This piece insulates a 24 kV phase through an earthed, oil-filled tank's cover. Heights z are from its gasket face, plug side up.

It surrounds a live 15 mm rod, z −121.5 to 83, bare for its lowest 2.5 mm, with two round-bottomed grooves 1 mm deep at z −105.5 and −77.5 to anchor it; a 7.9 mm pin enters the top. It also surrounds an earthed cage:
- pierced sleeve, 40 mm outside, z −20.7 to 30.7
- three radial 8 mm inserts at z 12, at 0/120/240 degrees, mouths at radius 55.6, under 9 mm washers
- flat ring, 73 to 81 mm, z 18 to 19, with six tabs rising at radius 43.5, from 35 degrees

The elbow needs a cone 31 mm at the tip, 32.5 at the foot, 48 long, on a 48.5 mm collar with its face at z 37. The cover has a 74 mm hole and M10 studs on 123 mm; the gasket, 72 mm bore, is squeezed from 8.5 to 6 mm. Keep 110 mm of surface under oil. Yearly: 20,000.

Rod and cage must end up in void-free insulation, so I cast epoxy round them by pressure gelation. The mould parts at z 0; one cup then forms the plug cone without a flash line. The other seals on the bare rod.

The flange is 111 mm across, 1 mm clear of the studs, and 24 mm thick, which buries the ring 5 mm deep. Its rim has 2 degrees of draft. Flat pads, 9 mm wide, seat the washers and run down to the parting face so that the mould can draw.

The spigot tapers from 73.5 to 72.5 mm and is 7.5 mm long, so it enters the hole by 1.5 mm once the gasket is squeezed. From there the oil cone runs from 52.5 to 31.5 mm at z −118.5. That gives about 128 mm of surface, and its taper is draft. A mouth narrowing from 12 to 10 mm leads the pin in. The roots of the oil cone and the collar are rounded by 2 mm against cracking.

CAD program (FreeCAD, mm):

```python
"""Body."""

import math
import FreeCAD as App
import Part
from FreeCAD import Vector

FLANGE_D, FLANGE_T, FLANGE_R, FLANGE_DRAFT = 111, 24, 3, 2
SPIGOT_D, SPIGOT_END_D, SPIGOT_H, SPIGOT_R = 73.5, 72.5, 7.5, 1.5  # leads into the hole as the gasket is squeezed
OIL_ROOT_D, OIL_TIP_D, OIL_END, OIL_ROOT_R, OIL_TIP_R = 52.5, 31.5, -118.5, 2, 3
LAND_D, LAND_H = 26, 0.5
PAD_W, PAD_H = 9, 0.1  # flat seats for the earthing washers
EDGE_R = 0.5
CONE_TIP_D, CONE_FOOT_D, CONE_L, CONE_R = 31, 32.5, 48, 2
COLLAR_D, COLLAR_H, COLLAR_R, COLLAR_ROOT_R = 48.5, 13, 1, 2
EASE = 0.2  # draft on the collar's diameter
MOUTH_D, MOUTH_FLOOR_D, MOUTH_DEPTH = 12, 10, 2
COLLAR_TOP = FLANGE_T + COLLAR_H
CONE_TOP = COLLAR_TOP + CONE_L
ROD_D, ROD_OUT = 15, 2.5
GROOVE_R, GROOVE_DEPTH, GROOVES_AT = 2, 1, (16, 44)  # anchors, from the shoulder
SHOULDER = OIL_END - LAND_H - ROD_OUT
HOOD_R = 1.5
RAMP_L = 2
EARTH_COUNT, EARTH_Z = 3, FLANGE_T / 2
INSERT_D = 8
INSERT_L = 22
WAIST_D = 6
WAIST_W = 2
WAIST_AT = 15
PAD_TOP = FLANGE_D / 2 + PAD_H
SCREEN_D, SCREEN_T, SCREEN_L = 40, 0.4, 50
SEAM = 0.1  # welded shut; drawn without the bead
MESH_D, MESH_AROUND, MESH_ROWS, MESH_PITCH = 3.4, 30, 13, 3.5
WIRE_D, WIRE_PROUD = 2, 0.7  # of the edge rings
BEDDED = 0.04
EDGE_RING_D = SCREEN_D - 2 * (SCREEN_T - BEDDED) - WIRE_D
SCREEN_Z = EARTH_Z - 2 * MESH_PITCH  # its middle; a row of holes meets the inserts
LUG_HOLE_D, LUG_TIGHT, LUG_SEAT_L = 5, 0.08, 2
STEM_D, PIP_D, PIP_L = 4.5, MESH_D - 0.1, 0.3
STEM_END = PAD_TOP - SCREEN_D / 2 + BEDDED
TAB_COUNT, TAB_START = 6, 35
TAB_CIRCLE_D, TAB_W, TAB_T, TAB_H, TAB_R = 87, 10, 1, 13.5, 3
RING_D, RING_W, RING_Z, TAB_BEND_R = 77, 4, 18, 1.5
TAB_FOOT = (TAB_CIRCLE_D - RING_D) / 2
TAB_L = FLANGE_T + TAB_H - RING_Z
LUG_CIRCLE_D = 2 * (PAD_TOP - INSERT_L - TAB_T)
LUG_L = RING_Z + TAB_T - EARTH_Z + TAB_W / 2

ORIGIN, X, Y, Z = Vector(0, 0, 0), Vector(1, 0, 0), Vector(0, 1, 0), Vector(0, 0, 1)


def at_height(z):
    return App.Placement(Vector(0, 0, z), App.Rotation())


def ring_of(radius, z, count, start=0):
    """Places evenly round the axis, each with its x pointing outward."""
    return [App.Placement(ORIGIN, App.Rotation(Z, start + i * 360 / count))
            * App.Placement(Vector(radius, 0, z), App.Rotation()) for i in range(count)]


def placed(shape, places):
    """A copy of the shape at each place."""
    return [shape.transformed(place.toMatrix()) for place in places]


EARTH_PLACES = [place * App.Placement(ORIGIN, App.Rotation(Y, 90))
                for place in ring_of(PAD_TOP, EARTH_Z, EARTH_COUNT)]
EDGE_RING_PLACES = [at_height(SCREEN_Z + way * ((SCREEN_L - WIRE_D) / 2 + WIRE_PROUD)) for way in (-1, 1)]
RING_PLACE = at_height(RING_Z)
SCREEN_PLACE = at_height(SCREEN_Z)


def section(*corners):
    """A face in the XZ plane, from corners (x, z) or (x, z, fillet radius)."""
    points = [Vector(x, 0, z) for x, z, *_ in corners]
    turns = []  # the points at each corner: one if sharp, three on the arc if rounded
    for i, (_, _, *radius) in enumerate(corners):
        point = points[i]
        if not radius:
            turns.append([point])
            continue
        back = (points[i - 1] - point).normalize()
        ahead = (points[(i + 1) % len(points)] - point).normalize()
        half = back.getAngle(ahead) / 2
        reach = radius[0] / math.tan(half)
        middle = point + (back + ahead).normalize() * (radius[0] / math.sin(half) - radius[0])
        turns.append([point + back * reach, middle, point + ahead * reach])
    edges = []
    for i, turn in enumerate(turns):
        edges.append(Part.LineSegment(turns[i - 1][-1], turn[0]).toShape())
        if len(turn) == 3:
            edges.append(Part.Arc(*turn).toShape())
    return Part.Face(Part.Wire(edges))


def half_section(*corners):
    """The face for a revolve about z, from corners (diameter, z) or (diameter, z, fillet radius)."""
    return section(*[(d / 2, *rest) for d, *rest in corners])


def mesh_holes():
    """(angle, z) of the screen's holes, in staggered rows that leave a plain band for the seam at -x."""
    return [(step * 180 / MESH_AROUND, (row - MESH_ROWS // 2) * MESH_PITCH) for row in range(MESH_ROWS)
            for step in range(2 - MESH_AROUND + row % 2, MESH_AROUND - 1, 2)]


def make_earth_screen():
    base = Vector(0, 0, -SCREEN_L / 2)
    tube = Part.makeCylinder(SCREEN_D / 2, SCREEN_L, base)
    tube = tube.cut(Part.makeCylinder(SCREEN_D / 2 - SCREEN_T, SCREEN_L, base))
    # slit at +x, where the cylinders' faces close, then turned to -x
    tube = tube.cut(Part.makeBox(SCREEN_D, SEAM, SCREEN_L, base - Vector(0, SEAM / 2, 0)))
    tube = tube.rotated(ORIGIN, Z, 180)
    holes = []
    for angle, z in mesh_holes():
        outward = Vector(math.cos(math.radians(angle)), math.sin(math.radians(angle)), 0)
        start = outward * (SCREEN_D / 2 - 2 * SCREEN_T) + Vector(0, 0, z)
        holes.append(Part.makeCylinder(MESH_D / 2, 4 * SCREEN_T, start, outward))
    return tube.cut(holes)


def make_edge_ring():
    """Soldered into an end of the screen, it keeps this round and hides the cut edge from the field."""
    return Part.makeTorus(EDGE_RING_D / 2, WIRE_D / 2)


def make_insert_blank():
    """The earthing insert before it is drilled; its mouth is at z = 0."""
    seat_d, seat_end = LUG_HOLE_D + LUG_TIGHT, -INSERT_L - LUG_SEAT_L
    return half_section(
        (0, 0), (INSERT_D, 0), (INSERT_D, -WAIST_AT), (WAIST_D, -WAIST_AT), (WAIST_D, -WAIST_AT - WAIST_W),
        (INSERT_D, -WAIST_AT - WAIST_W), (INSERT_D, -INSERT_L, EDGE_R), (seat_d, -INSERT_L), (seat_d, seat_end),
        (STEM_D, seat_end - RAMP_L), (STEM_D, -STEM_END), (PIP_D, -STEM_END), (PIP_D, -STEM_END - PIP_L),
        (0, -STEM_END - PIP_L)).revolve(ORIGIN, Z, 360)


def bent_ear(length):
    """A tab or lug: a strip, bent up from a foot that points to -x."""
    side = section((0, 0, TAB_BEND_R + TAB_T), (0, length), (-TAB_T, length), (-TAB_T, TAB_T, TAB_BEND_R),
                   (-TAB_FOOT, TAB_T), (-TAB_FOOT, 0))
    ear = side.extrude(Vector(0, TAB_W, 0)).translated(Vector(0, -TAB_W / 2, 0))
    tip_corners = [e for e in ear.Edges if abs(e.CenterOfMass.z - length) < 0.01
                   and abs(abs(e.CenterOfMass.y) - TAB_W / 2) < 0.01]
    return ear.makeFillet(TAB_R, tip_corners)


def make_bail_tab_ring():
    tab, lug = bent_ear(TAB_L), bent_ear(LUG_L)
    outer_r, inner_r = (RING_D + RING_W) / 2, (RING_D - RING_W) / 2
    # turned so that the line where the outer face closes lies under a tab
    ring = Part.makeCylinder(outer_r, TAB_T).rotated(ORIGIN, Z, TAB_START)
    ring = ring.cut(Part.makeCylinder(inner_r, TAB_T))
    hang = App.Placement(Vector(0, 0, TAB_T), App.Rotation(Y, 180))
    tabs = placed(tab, ring_of(TAB_CIRCLE_D / 2, 0, TAB_COUNT, TAB_START))
    lugs = placed(lug, [place * hang for place in ring_of(LUG_CIRCLE_D / 2, 0, EARTH_COUNT)])
    ring = ring.fuse(tabs + lugs).removeSplitter()
    # the upright edges where the feet meet the ring
    joints = []
    for e in ring.Edges:
        centre = e.CenterOfMass
        radius = math.hypot(centre.x, centre.y)
        if abs(centre.z - TAB_T / 2) < 0.01 and min(abs(radius - outer_r), abs(radius - inner_r)) < 0.01:
            joints.append(e)
    return ring.makeFillet(EDGE_R, joints)


rim_top_d = FLANGE_D - 2 * FLANGE_T * math.tan(math.radians(FLANGE_DRAFT))
hood_top, land = CONE_TOP - MOUTH_DEPTH, OIL_END - LAND_H
cast_in = [(make_insert_blank(), EARTH_PLACES), (make_bail_tab_ring(), [RING_PLACE]),
           (make_edge_ring(), EDGE_RING_PLACES), (make_earth_screen(), [SCREEN_PLACE])]
body = half_section(
    (ROD_D, land), (LAND_D, land), (LAND_D, OIL_END),
    (OIL_TIP_D, OIL_END, OIL_TIP_R), (OIL_ROOT_D, -SPIGOT_H, OIL_ROOT_R),
    (SPIGOT_END_D, -SPIGOT_H, SPIGOT_R), (SPIGOT_D, 0), (FLANGE_D, 0), (rim_top_d, FLANGE_T, FLANGE_R),
    (COLLAR_D + EASE, FLANGE_T, COLLAR_ROOT_R), (COLLAR_D, COLLAR_TOP, COLLAR_R),
    (CONE_FOOT_D, COLLAR_TOP), (CONE_TIP_D, CONE_TOP, CONE_R), (MOUTH_D, CONE_TOP), (MOUTH_FLOOR_D, hood_top),
    (ROD_D, hood_top, HOOD_R)).revolve(ORIGIN, Z, 360)

# the resin that fills the rod's grooves
anchors = [Part.makeTorus(ROD_D / 2 - GROOVE_DEPTH + GROOVE_R, GROOVE_R, Vector(0, 0, SHOULDER + z))
           for z in GROOVES_AT]

# each pad is round at the top and runs down to the foot of the flange
half_w = PAD_W / 2
pad_outline = Part.Wire([
    Part.Arc(Vector(0, half_w, 0), Vector(-half_w, 0, 0), Vector(0, -half_w, 0)).toShape(),
    Part.LineSegment(Vector(0, -half_w, 0), Vector(EARTH_Z, -half_w, 0)).toShape(),
    Part.LineSegment(Vector(EARTH_Z, -half_w, 0), Vector(EARTH_Z, half_w, 0)).toShape(),
    Part.LineSegment(Vector(EARTH_Z, half_w, 0), Vector(0, half_w, 0)).toShape()])
pad = Part.Face(pad_outline).extrude(Vector(0, 0, -FLANGE_R))
body = body.fuse(anchors + placed(pad, EARTH_PLACES)).removeSplitter()

for metal, places in cast_in:
    body = body.cut(placed(metal, places))

result = body
Part.show(result)
```
